A small cover sits on a drone's arm and has to be pulled down onto it from below. Your part is the lower half of that grip.

The arm is a carbon tube of 35 mm diameter. Taking its axis as datum, the cover's two lugs end 0.5 mm above it and have M3 threads 7 mm deep, 23 mm to each side. The gap between the halves should be 1 mm, so that the grip closes on the tube and not on itself. The screws are M3 × 16 with 5.5 mm heads, tightened to 0.4 N·m, which pulls about 670 N in each. Along the tube the lugs are about 10 mm long.

The part is out in spray, fertiliser and vibration. It will be removed whenever a controller is changed. 12,000 a year.

The screws pull outside the tube, so the strap is bent as well as stretched. Each screw acts 23 − 18.85 = 4.15 mm outside the middle of the band's wall. Nylon would creep under a constant 670 N, so the strap is die-cast aluminium, powder coated.

The band is 10 mm wide and 2.7 mm thick and fits the lower half of the tube. Its ears are 8 mm deep, from 0.5 to 8.5 mm below the axis, which stiffens the band where the bending enters. A 16 mm screw then reaches 7.5 mm above the axis and uses the full 7 mm of thread. The heads sit on the ears' flat undersides.

The ears should begin to yield at about 0.5 N·m. That is a thin margin over 0.4 and has to be tested; until then the screws need a torque driver.

The part in build123d (millimetres):

```python
"""Cover strap."""

import math
from build123d import *

CAST_DRAFT = 2
CAST_LEAN = math.tan(math.radians(CAST_DRAFT))
TUBE_D = 35
SADDLE_R = 20.2
SPLIT = 0.5
ESC_START = -146
STRAP_W, STRAP_SEAT = 10, -8.5
STRAP_SCREWS = [(ESC_START + STRAP_W / 2, y) for y in (-23, 23)]  # tightened to 0.4 N m
X = Vector(1, 0, 0)
Z = Vector(0, 0, 1)
ADD, CUT, KEEP = Mode.ADD, Mode.SUBTRACT, Mode.INTERSECT


def polygon(points, plane=Plane.XY, r=0):
    with BuildSketch(plane) as sketch:
        Polygon(*points, align=None)
        if r:
            fillet(sketch.vertices(), r)
    return sketch.sketch


def oblong(u0, u1, v0, v1, plane=Plane.XY, r=0):
    (u0, u1), (v0, v1) = sorted((u0, u1)), sorted((v0, v1))
    return polygon([(u0, v0), (u1, v0), (u1, v1), (u0, v1)], plane, r)


def facing(at, way):
    return Plane(origin=at, z_dir=way)


def boss(d, places, way, length, lean=0.0, mode=ADD):
    """Round bosses or pins, d across at each place and narrowing by lean along the way."""
    with Locations(*[facing(at, way) for at in places]):
        foot = (Align.CENTER, Align.CENTER, Align.MIN)
        if lean:
            Cone(d / 2, d / 2 - lean * length, length, align=foot, mode=mode)
        else:
            Cylinder(d / 2, length, align=foot, mode=mode)


def block(x0, x1, y0, y1, z0, z1, r=0, taper=0, mode=ADD):
    """A rectangle at z0, drawn to z1."""
    extrude(oblong(x0, x1, y0, y1, Plane.XY.offset(z0), r), z1 - z0, taper=taper, mode=mode)


def at_height(points, z):
    return [(x, y, z) for x, y in points]


def along_tube(r, x0, x1, mode=ADD):
    boss(2 * r, [(x0, 0, 0)], X, x1 - x0, mode=mode)


def half_clamp(x0, x1, screws, boss_d, hole_d, seat):
    """Lower half of a tube clamp, with its screw lugs."""
    with BuildPart(mode=Mode.PRIVATE) as half:
        with BuildPart():
            along_tube(SADDLE_R, x0 - 1, x1 + 1)
            block(x0, x1, -25, 25, -SPLIT, -25, taper=CAST_DRAFT, mode=KEEP)
        for x, y in screws:
            with BuildSketch(Plane.XY.offset(-SPLIT)):
                with Locations((x, y - math.copysign(4, y))):
                    SlotCenterToCenter(8, boss_d, rotation=90)
            extrude(amount=seat + SPLIT, taper=CAST_DRAFT)
        along_tube(TUBE_D / 2, x0 - 1, x1 + 1, CUT)
        boss(hole_d, at_height(screws, -SPLIT), -Z, -seat - SPLIT, -CAST_LEAN, CUT)
        boss(boss_d - 1.4, at_height(screws, seat), -Z, 15, -CAST_LEAN, CUT)
    return half.part


with BuildPart() as strap:
    add(half_clamp(ESC_START, ESC_START + STRAP_W, STRAP_SCREWS, 7.6, 3.3, STRAP_SEAT))

result = strap.part
```
